Sleeve for a drill's combined throttle and reversing valve. Depths run inward from the valve bore's mouth; angles are from straight up.

- Housing bore: 17 mm to 30 deep, 16 mm from 31 to 34.6. Air at 7 bar stands behind.
- Reversing spool: 13.96 mm, 26.2 long, turning ±40°. It carries an O-ring at 6.9 and feeds air outward at 22. A sprung 2.5 mm ball in its inner end, 5 mm below the axis at mid-swing, must hold at both ends.
- Housing feeds: 22 deep, at ±40°.
- Exhaust: two 8 mm holes, 11.4 apart, cross the bore about 13 deep.
- Throttle stem: 5 mm, with a 9 mm head and an O-ring (3 × 2) that close forward against this part.
- Cross pin: 2.5 mm, 2.8 deep, 6.2 above the axis.

Oily air; 20,000 a year.

Brass C360 turns cleanly and lets the spool slide with little oil. The sleeve is 34.5 mm long with a 14 mm bore, which leaves a wall of 1.5 mm.

The pin locates it through a slot of 2.7 mm across the top. At 7 bar the air pushes forward on the 16 mm end with 0.7 × 201 = 141 N, and the slot's edge passes that to the pin. Exhaust windows from 9 to 16.5 deep leave two bridges 6 mm wide; even if one carried all of that force, it would see only about 16 MPa.

Both diameters are stepped to save the O-rings. The mouth is 14.8 mm, so the spool's ring passes the pin slot untouched. The sleeve's own ring sits on the 16 mm end and slides freely through the 17 mm bore.

The stem closes on a 90° cone, which also stops its head. Feed ports are 4.5 mm. Two drilled dimples, 2 mm across, let the ball drop 0.5 mm at either end of the swing.

CAD program (CadQuery, mm):

```python
"""Valve bushing."""

from math import cos, radians, sin
import cadquery as cq

VALVE_D = 17
CROSS_PIN_D = 2.5
CROSS_PIN_X = 2.8
CROSS_PIN_Y = 6.2
PORT_D = 4.5
SPOOL_D = 14
SPOOL_L = 26.2
SWING = 40
BUSHING_L, WINDOW_X, BRIDGE_W = 34.5, (9, 16.5), 6
MOUTH_D, MOUTH_L, STEP_D, STEP_X = 14.8, 4.5, 16, 29.8  # stepped bores, so that no O-ring rubs over a slot or port on its way in
SEAT_X, SEAT_D, SEAT_RIM_D = 28.75, 5.5, 10.6  # a cone of 90 degrees
GLAND_W = 2.1
GLAND_H = 1.2
BUSHING_RING_X = 32.25
FEED_X = 22  # ports of bushing and spool
DETENT_R = 5
DIMPLE_D = 2


def polar(r, angle):
    return r * cos(radians(angle)), r * sin(radians(angle))


def spun(outline, plane="XY"):
    """The solid of a closed outline of (x, diameter), about the plane's x."""
    return cq.Workplane(plane).polyline([(x, d / 2) for x, d in outline]).close().revolve(360, (0, 0, 0), (1, 0, 0))


def drilled(plane, d, depth):
    """A hole along the plane's x, ending in its drill's point."""
    return spun([(0, 0), (0, d), (depth, d), (depth + 0.3 * d, 0)], plane)


def gland(x, d):
    """An O-ring's groove in a round of diameter d."""
    x0, x1 = x - GLAND_W / 2, x + GLAND_W / 2
    inside, outside = d - 2 * GLAND_H, d + 1
    return spun([(x0, inside), (x1, inside), (x1, outside), (x0, outside)])


BUSHING = [(0, VALVE_D - 0.03), (STEP_X, VALVE_D - 0.03), (STEP_X, STEP_D - 0.08), (BUSHING_L - 0.4, STEP_D - 0.08), (BUSHING_L, STEP_D - 0.6)]
BUSHING_FLOOR = SPOOL_L + 0.2
BUSHING_BORE = [(0, MOUTH_D), (MOUTH_L, MOUTH_D), (MOUTH_L + 1, SPOOL_D), (BUSHING_FLOOR, SPOOL_D), (BUSHING_FLOOR, SEAT_D)]
SEAT = [(SEAT_X, SEAT_D), (SEAT_X + (SEAT_RIM_D - SEAT_D) / 2, SEAT_RIM_D), (BUSHING_L - 1, SEAT_RIM_D), (BUSHING_L, SEAT_RIM_D + 2)]
PIN_SLOT_W, PIN_SLOT_R = CROSS_PIN_D + 0.2, CROSS_PIN_Y - CROSS_PIN_D / 2 - 0.15

pin_slot = cq.Workplane("XY", origin=(CROSS_PIN_X, PIN_SLOT_R + 2, 0)).box(PIN_SLOT_W, 4, VALVE_D)

# exhaust windows
windows = (
    cq.Workplane("XZ")
    .pushPoints([(sum(WINDOW_X) / 2, side * (BRIDGE_W / 2 + 3)) for side in (1, -1)])
    .rect(WINDOW_X[1] - WINDOW_X[0], 6)
    .extrude(VALVE_D / 2, both=True)
)

result = (
    spun(BUSHING + (BUSHING_BORE + SEAT)[::-1])
    .cut(gland(BUSHING_RING_X, STEP_D))
    .cut(pin_slot)
    .cut(windows)
)

for a in (SWING, -SWING):
    port = cq.Plane(origin=(FEED_X, *polar(VALVE_D / 2, a)), xDir=(0, *polar(-1, a)), normal=(1, 0, 0))
    dimple = cq.Plane(origin=(BUSHING_FLOOR, *polar(-DETENT_R, a)), xDir=(1, 0, 0), normal=(0, 0, 1))
    result = result.cut(drilled(port, PORT_D, 3)).cut(drilled(dimple, DIMPLE_D, 0.5))
```
